Inside a welding positioner, a cross wall carries the gearbox that tilts the table. Take the machine's middle and the height of the gearbox's output shaft as zero. The wall fits between two bearing plates whose inner faces are 524 mm to each side. The gearbox bolts to its front with four M16 screws, at 328 and 392 mm to the far side and 125 mm above and below zero; they are put in from behind. Its shaft lies 232 mm ahead of the wall and reacts with 3.0 kN m of torque. Behind the wall run two horizontal ribs, 12.7 mm thick, with their outer faces 158 mm above and below zero. Two weld-return cables, 1,000 A each, must end on the front near the other side, on M12 lugs 44 mm wide. Yearly need: 30.

The torque reaches the wall as a couple between the upper and lower screws: 3,000/0.25 = 12 kN a row, or 6 kN a screw. That pushes and pulls across the plate, right beside the ribs. S355 of 12.7 mm carries it there, and the ribs keep the long span from bending.

The plate is 1,048 mm long, to be welded to both bearing plates, and 316 mm high, flush with the ribs. The screw holes are 17.5 mm, which leaves room to line up the gearbox. They lie 20 mm from the ribs' inner faces, enough for an M16 head and a socket.

The cable lugs get two M12 threads, 385 mm to the near side and 60 mm apart, so there are 16 mm between the lugs. Tapping the plate saves nuts behind it. The outline and holes are laser-cut; only the threads are added.

CAD program (build123d, mm):

```python
"""Bulkhead."""

from build123d import *

PLATE = 12.7
CLEAR = {3: 3.4, 5: 5.5, 6: 6.6, 8: 9.0, 10: 11.0, 12: 13.5, 16: 17.5}


def corners(x, y, centre=(0, 0)):
    return [(centre[0] + i * x, centre[1] + j * y) for i in (-1, 1) for j in (-1, 1)]


CHEEK_Y = 524
CASE_Y = 360
BULKHEAD_H = 158
CASE_BOLTS = corners(32, 125)
STRAP_BULKHEAD = [(-385, z) for z in (60, 120)]


def circles(places, diameter=None):
    """Openings in a sketch, at (x, y) or (x, y, diameter)."""
    for x, y, *own in places:
        with Locations((x, y)):
            Circle((diameter or own[0]) / 2, mode=Mode.SUBTRACT)


with BuildPart() as plate:
    with BuildSketch():
        Rectangle(2 * CHEEK_Y, 2 * BULKHEAD_H)
        circles([(CASE_Y + y, z) for y, z in CASE_BOLTS], CLEAR[16])
        circles(STRAP_BULKHEAD, 12)
    extrude(amount=PLATE)

result = plate.part
```
